Needed: 1,000 a year of the part that closes the rear of a small air cylinder, and guides and seals the piston's tail where it passes through.
- Housing: 18 mm seat behind a shoulder. The seat is straight for 2.2 mm, then widens to 19 mm.
- A circlip's front face stands 3.2 mm behind the shoulder and takes the thrust.
- Tail: ground stainless steel, 3.96 mm, sliding 4.6 mm, greased. It enters from the shoulder side.
- O-rings available: 16×1 for the seat and 4×1 for the tail.
- Air at up to 8 bar acts on the shoulder side.
- The piston stops against that same side with a 12 mm boss and up to 138 N.

The shoulder and circlip leave 3.2 mm, and both seals have to fit in it. I put the two grooves at the same height, one outside and one in the bore, centred 1.5 mm from the inner face. Each is 1.5 mm wide and leaves about 0.8 mm for a 1 mm cord, a squeeze of 18 to 20%. That keeps the outer ring on the straight part of the seat. Between the groove floors 5.4 mm of metal remains.

Air pushes the plug onto the circlip with π/4 × (18² − 4²) × 0.8 = 194 N, more than the piston's stop force.

Free-cutting brass is quick to turn and can itself guide the steel tail, so no separate bush is needed. Both seats and both grooves are cut in one chucking, which keeps the tail central. The outside is 17.95 mm, and chamfers at the inner face ease the plug into its seat and over the tail.

The part in FreeCAD (millimetres):

```python
"""Bore plug."""

import FreeCAD as App
import Part
from FreeCAD import Vector

EDGE = 0.3
FINE_EDGE = 0.2
PLUG_D = 18
PLUG_LENGTH = 3.2
TAIL_D = 4
PLUG_PLAY = 0.05
SMALL_GROOVE_WIDTH = 1.5
SMALL_GROOVE_DEPTH = 0.8
PLUG_SEAL_AT = 1.5  # both grooves' middle, from the plug's inner face


def circles_at(part, position, diameter):
    """The round edges of that diameter which lie at that position along the z axis."""
    return [
        e for e in part.Edges
        if isinstance(e.Curve, Part.Circle)
        and abs(e.CenterOfMass.z - position) < 0.01
        and abs(2 * e.Curve.Radius - diameter) < 0.005
    ]


# Closes the cylinder, and guides and seals the rod's tail
plug = Part.makeCylinder((PLUG_D - PLUG_PLAY) / 2, PLUG_LENGTH)
plug = plug.cut(Part.makeCylinder(TAIL_D / 2, PLUG_LENGTH))

groove_base = Vector(0, 0, PLUG_SEAL_AT - SMALL_GROOVE_WIDTH / 2)
inner_groove = Part.makeCylinder(TAIL_D / 2 + SMALL_GROOVE_DEPTH, SMALL_GROOVE_WIDTH, groove_base)
outer_groove = Part.makeCylinder(PLUG_D / 2 + SMALL_GROOVE_DEPTH, SMALL_GROOVE_WIDTH, groove_base).cut(
    Part.makeCylinder(PLUG_D / 2 - SMALL_GROOVE_DEPTH, SMALL_GROOVE_WIDTH, groove_base)
)
plug = plug.cut(inner_groove).cut(outer_groove)

plug = plug.makeChamfer(FINE_EDGE, circles_at(plug, 0, PLUG_D - PLUG_PLAY))
plug = plug.makeChamfer(EDGE, circles_at(plug, 0, TAIL_D))

result = plug
Part.show(result)
```
